This pulley drives the open input of a robot's elbow reducer at up to 3,333 rpm and 0.68 N m, and also has to centre that input on a 20 x 32 x 7 mm ball bearing, which takes a thrust of about 64 N. The bearing is of clearance C4, since its inner ring is pressed on a shaft and its outer ring into this pulley, and the two fits would use up a normal clearance. Measured upward from the input's end face (32 mm outside, 19 mm bore, six M3 threads on 24.5 mm), the 9 mm wide HTD 3M belt runs at 8 mm, the reducer's housing reaches to 2 mm outside a 40 mm mouth, the mouth's seal begins 2.5 mm below, and another pulley begins at 14.1 mm. The belt needs 44 teeth here and is guided by flanges on the motor's pulley; 300 are made a year.

The bearing should sit in the belt's plane, so that the pull doesn't tilt the input. I put its seat inside the toothed rim, from 5 to 12 mm, which centres it at 8.5 mm against the belt's 8 mm.

That makes a thin ring round a pressed bearing, so the pulley is of steel C45, which expands like the bearing and keeps its fit when warm. It is turned from both ends, and the 31.98 mm seat is ground. A shoulder and a groove for a retaining ring hold the outer ring. Under the teeth 2.9 mm of steel remains at that groove.

Below, a 36 mm hub dips into the reducer's mouth and fits over the 32 mm input. The teeth start at 2.85 mm, clear of the housing. A 2 mm web takes the six screws, whose low heads lie in a recess under the bearing. The top ends at 13.5 mm.

CAD program (build123d, mm):

```python
"""Elbow pulley."""

import math
from collections import namedtuple
from build123d import *

UP = (0, 0, 1)
DOWN = (0, 0, -1)
STAND = (Align.CENTER, Align.CENTER, Align.MIN)


def polar(r, angle, centre=(0, 0)):
    return centre[0] + r * math.cos(math.radians(angle)), centre[1] + r * math.sin(math.radians(angle))


def circle_of(d, count, start=0, centre=(0, 0)):
    return [polar(d / 2, start + 360 * k / count, centre) for k in range(count)]


def outline(corners, plane=Plane.XY):
    """A face through corners (u, v), or (u, v, radius) where the corner is rounded."""
    spots = [Vector(c[0], c[1]) for c in corners]
    turns, edges = [], []
    for k, corner in enumerate(corners):
        here = spots[k]
        if len(corner) < 3 or not corner[2]:
            turns.append((here, None, here))
            continue
        back, on = (spots[k - 1] - here).normalized(), (spots[(k + 1) % len(spots)] - here).normalized()
        half = math.acos(back.dot(on)) / 2
        run = corner[2] / math.tan(half)
        turns.append((here + back * run, here + (back + on).normalized() * (corner[2] / math.sin(half) - corner[2]), here + on * run))
    for (start, middle, end), (following, _, _) in zip(turns, turns[1:] + turns[:1]):
        if middle is not None:
            edges.append(Edge.make_three_point_arc(start, middle, end))
        if (following - end).length > 1e-6:
            edges.append(Edge.make_line(end, following))
    face = Face(Wire(edges))
    return plane * (face if face.normal_at().Z > 0 else -face)


def turned(corners, x=0):
    """A body of revolution about the upright axis at x, from corners (radius, z)."""
    return Solid.revolve(outline(corners, Plane((x, 0, 0), (0, 1, 0), (1, 0, 0))), 360, Axis((x, 0, 0), UP))


CLEAR = {3: 3.4, 4: 4.5, 5: 5.5, 6: 6.6, 8: 9}
COUNTERBORE = {3: 6.2, 4: 8, 5: 9.5, 6: 11}
SINK = 6.8  # takes the head of ISO 10642 M3
LEAD_IN = 0.5
POINT = math.tan(math.radians(20))  # of a 140 degree drill
Holes = namedtuple("Holes", "places way d depth through thread pitch length head head_depth sink fit flat", defaults=(True, 0, 0, 0, 0, 0, 0, False, False))


def on(points, z):
    return [(x, y, z) for x, y in points]


def clearance(m, depth, places, way, sunk=0, countersunk=False):
    return Holes(places, way, CLEAR[m], depth, head=COUNTERBORE[m] if sunk else 0, head_depth=sunk, sink=SINK if countersunk else 0)


def drill(*patterns):
    """Cuts hole patterns out of the part that is being built."""
    cutters = []
    for h in patterns:
        r, floor = h.d / 2, h.depth + h.through * 0.5
        if h.thread:
            side = [(h.thread / 2, -0.5), (h.thread / 2, floor)] if h.through else [(h.thread / 2, -0.5), (h.thread / 2, h.length), (r, h.length), (r, floor)]
        elif h.head:
            side = [(h.head / 2, -0.5), (h.head / 2, h.head_depth), (r, h.head_depth), (r, floor)]
        else:
            side = [(r, -0.5), (r, floor)]
        if h.sink:
            side[:1] = [(h.sink / 2 + 0.2, -0.2), (side[0][0], h.sink / 2 - side[0][0])]
        if h.fit and not (h.through or h.flat):
            side += [(r - 0.1, floor), (r - 0.1, floor + 1)]
        tip = 0 if h.through or h.flat else side[-1][0] * POINT
        cutter = turned([(0, side[0][1]), *side, (0, side[-1][1] + tip)])
        cutters += [Plane(place, z_dir=h.way) * cutter for place in h.places]
    add(cutters, mode=Mode.SUBTRACT)


def ring(bore_d, d, z0, z1):
    return [(bore_d / 2, z0), (d / 2, z0), (d / 2, z1), (bore_d / 2, z1)]


def lathe_part(section, mode=Mode.ADD):
    """Revolves a half section (radius, z) about z in the part that is being built."""
    revolve(outline(section, Plane.XZ), Axis.Z, mode=mode)


BEARINGS = {"6000": (10, 26, 8), "6803": (17, 26, 5), "6804": (20, 32, 7), "686": (6, 13, 5), "6701": (12, 18, 4), "7001": (12, 28, 8)}
Retainer = namedtuple("Retainer", "seat groove width thick wall")  # a light spiral retaining ring: its shaft or bore, its groove's diameter and width, its own section
ELBOW_RETAINER = Retainer(32, 32.9, 0.7, 0.65, 2)


def retainer_section(retainer, z=0, groove=False):
    """Of the ring or of its groove, from z upward."""
    free_edge = retainer.groove + math.copysign(2 * retainer.wall, retainer.seat - retainer.groove)
    return ring(*sorted((retainer.groove, free_edge)), z, z + (retainer.width if groove else retainer.thick))


Gear = namedtuple("Gear", "d flange pcd screws body deep boss out_d out_z out_pcd out_screws bore in_d in_z in_pcd in_screws start mouth")
ELBOW_GEAR = Gear(80, 8, 74, 12, 64, 8.5, 66, 60, 17, 54, 16, 19, 32, -6.5, 24.5, 6, 15, 40)  # size 17, short
Belt = namedtuple("Belt", "pitch width land back tooth root groove sunk face flange")
HTD_3M = Belt(3, 9, 0.381, 0.8, 1.14, 0.85, 1.9, 0.33, 10.3, 1.2)
MOUTH_D = 2.5
MOUTH_OUT = 0.65


def pitch_r(belt, teeth):
    return belt.pitch * teeth / math.tau


def grooves(belt, teeth):
    return circle_of(2 * (pitch_r(belt, teeth) - belt.land - belt.sunk), teeth)


def groove_mouths(belt, teeth):
    return circle_of(2 * (pitch_r(belt, teeth) - belt.land + MOUTH_OUT), teeth)


def cut_teeth(belt, teeth, z0, z1):
    """Cuts the grooves of a made pulley, and eases their mouths, so that no edge bites the belt."""
    for d, places in ((belt.groove, grooves(belt, teeth)), (MOUTH_D, groove_mouths(belt, teeth))):
        with Locations(*on(places, z0)):
            Cylinder(d / 2, z1 - z0, align=STAND, mode=Mode.SUBTRACT)


ELBOW_Z = 352
ELBOW_IN = ELBOW_Z - ELBOW_GEAR.in_z
ELBOW_BELT_Z = 366.5
ELBOW_TEETH = 44
ELBOW_SEAT = 31.98
GROOVE_LAND = 1.5
ELBOW_HUB, ELBOW_WEB, ELBOW_SEAT_Z = (18, -2), 2, 5  # the hub's radius and lower face; the bearing lies over the screws' heads
ELBOW_RETAINER_Z = ELBOW_SEAT_Z + BEARINGS["6804"][2]
ELBOW_TEETH_Z = (ELBOW_BELT_Z - HTD_3M.face / 2 - ELBOW_IN, ELBOW_RETAINER_Z + GROOVE_LAND)
ELBOW_PULLEY_HOLES = clearance(3, ELBOW_WEB, on(circle_of(ELBOW_GEAR.in_pcd, ELBOW_GEAR.in_screws), ELBOW_WEB), DOWN)


def elbow_pulley_section(rim, seat=ELBOW_SEAT / 2):
    (hub, low), (teeth, top), register = ELBOW_HUB, ELBOW_TEETH_Z, ELBOW_GEAR.in_d / 2
    return [(register + LEAD_IN, low), (hub, low), (hub, teeth), (rim, teeth), (rim, top), (ELBOW_SEAT / 2 + 0.2, top), (seat, top - 0.3), (seat, ELBOW_SEAT_Z), (15.2, ELBOW_SEAT_Z), (15.2, ELBOW_WEB),
            (ELBOW_GEAR.bore / 2, ELBOW_WEB), (ELBOW_GEAR.bore / 2, 0), (register, 0), (register, low + LEAD_IN)]


with BuildPart() as pulley:
    lathe_part(elbow_pulley_section(pitch_r(HTD_3M, ELBOW_TEETH) - HTD_3M.land))
    lathe_part(retainer_section(ELBOW_RETAINER, ELBOW_RETAINER_Z, groove=True), Mode.SUBTRACT)
    cut_teeth(HTD_3M, ELBOW_TEETH, *ELBOW_TEETH_Z)
    drill(ELBOW_PULLEY_HOLES)

result = pulley.part
```
